- Closes the inboard end of a drone's hollow corner block and passes the bending of a cross tube into it.
- Datum: the block's section, x along the aircraft, y up, in mm.
- The plate lies in a recess with the outline (0,-48) (66,-62) (156,-62) (193,-39) (193,7) (174,58) (162,83) (138,88) (75,72) (0,72), corners of 9 mm, all inset by 2.4 mm. The recess is at least 6 mm deep.
- The block has M5 threads at (9,-32) (9,56) (72,63) (148,75) (184,-20) (146,-53) (70,-53).
- The tube's collar centres at (108,0) with a 64 mm pilot, 4 mm long. Its six M5 screws stand on an 80 mm circle, the first toward +x, and enter from outside. Nothing can be held behind them.
- Bending: 400 N m about x.
- Outdoors, wet. 480 a year.

The collar's screws can't have nuts, so the plate itself must hold their threads. Four of the six stand 34.6 mm above or below the axis and take most of the bending: 400,000 x 34.6 / (4 x 34.6²) = 2.9 kN each. That calls for a strong alloy, and I choose 7075-T6. A thickness of 5 mm gives each M5 a thread as long as its diameter, and stays within the 6 mm recess.

The part is flat, so a laser cuts its outline, 0.2 mm inside the recess all round. The threads are drilled and tapped in a jig. Bare 7075-T6 pits and flakes in the wet, so the plate must then be anodised, about 0.01 mm thick, before it is fitted. The seven holes to the block are 5.5 mm wide, so they don't fight the fit in the recess. The centre hole is 64.3 mm, 0.3 mm wider than the pilot, which locates the tube.

The model, in build123d:

```python
"""Inner plate."""

from build123d import *

ROOT_Y = 520
BEAM_HALF = 412
SHELL_PROFILE = [(0, -48), (66, -62), (156, -62), (193, -39), (193, 7), (174, 58), (162, 83), (138, 88), (75, 72), (0, 72)]
SHELL_R = 9
SHELL_RIM = 2.4
RIBS = [((0, -32), (9, -32)), ((0, 56), (9, 56)), ((72, 72), (72, 63)), ((150, 85), (148, 75)), ((193, -20), (184, -20)),
        ((146, -62), (146, -53)), ((70, -62), (70, -53))]  # screw ribs, wall to screw
PORTS = [tip for _, tip in RIBS]
AXIS_X = ROOT_Y - BEAM_HALF  # the cross tube's axis in the block's section
PLATE_T, PLATE_GAP = 5, 0.2
COLLAR_PILOT = 64
COLLAR_BOLT_R = 40
CLEAR = {3: 3.4, 4: 4.5, 5: 5.5, 6: 6.6, 8: 8.5}
CUT = Mode.SUBTRACT


def slab(sketch, start, end, plane=Plane.XY, mode=Mode.ADD):
    extrude(plane.offset(start) * sketch, end - start, dir=plane.z_dir, mode=mode)


def outline(points, r=0, inset=0):
    """A polygon with round corners."""
    if sum(a[0] * b[1] - a[1] * b[0] for a, b in zip(points, points[1:] + points[:1])) < 0:
        points = points[::-1]
    with BuildSketch() as s:
        Polygon(*points, align=None)
        if r:
            fillet(s.vertices(), r)
        if inset:
            offset(amount=-inset)
    return s.sketch


def plate_sketch():
    with BuildSketch() as s:
        add(outline(SHELL_PROFILE, SHELL_R, SHELL_RIM + PLATE_GAP))
        with Locations(*PORTS):
            Circle(CLEAR[5] / 2, mode=CUT)
    return s.sketch


with BuildPart() as p:
    slab(plate_sketch(), -PLATE_T / 2, PLATE_T / 2)
    with Locations((AXIS_X, 0)):
        Hole(COLLAR_PILOT / 2 + 0.15)
        with PolarLocations(COLLAR_BOLT_R, 6):
            Hole(2.5)

result = p.part
```
